In a small immersed centrifugal pump this part closes the top of the chamber, 58 mm in inside diameter, and carries the shaft's plain bush. With the shaft as datum, it hangs from three M4 posts on a 36 mm radius at 75°, 195° and 315°, whose screws also clamp the chamber's flange from below; a 9.5 mm pressure tube enters at x 22 mm, and the bush has a 10 mm neck. The whole pump is lowered through a hole whose nearest edge is 43 mm from the shaft, works in water, glycol or silicone oil from -20 to 200 °C at up to 0.2 bar, and is built 2,000 times a year.

Everything the cover meets can lie in one plane, so it is a flat disc: 304 stainless, 2.66 mm thick, laser-cut with no folds. Pressure is no problem, since 0.2 bar over the 58 mm chamber pushes with only 53 N. The thickness serves the bush, whose neck needs some length of wall to stand square.

At 84 mm across, the disc passes the hole with 1 mm to spare and leaves 3.7 mm of metal outside the 4.5 mm screw holes.

The bush hole decides where the shaft runs. It is therefore laser-cut 1 mm small and drilled to 10 mm, which gives a rounder, squarer seat than the cut edge. The pressure tube's hole is 9.7 mm, an easy fit for a tube lowered in from above. Its outer edge lies 26.9 mm from the shaft, within the chamber's 29 mm radius, so the tube opens fully into the flow.

The model, in OpenSCAD:

```openscad
// Pump cover.

$fn = 192;

PLATE_T = 2.66;
BIG_D = 9.5;
PUMP_AT = [18, 45];
PUMP_D = 84;
POSTS = [for (a = [75, 195, 315]) [36 * cos(a), 36 * sin(a)]];
BUSH_D = 10;
PORT_X = 40;
eps = 0.01;

module holes(places, d, depth) {
    for (p = places)
        translate([p[0], p[1], -eps])
            cylinder(d = d, h = depth + 2 * eps);
}

difference() {
    cylinder(d = PUMP_D, h = PLATE_T);
    holes(POSTS, 4.5, PLATE_T);
    holes([[0, 0]], BUSH_D, PLATE_T);
    holes([[PORT_X - PUMP_AT[0], 0]], BIG_D + 0.2, PLATE_T);
}
```
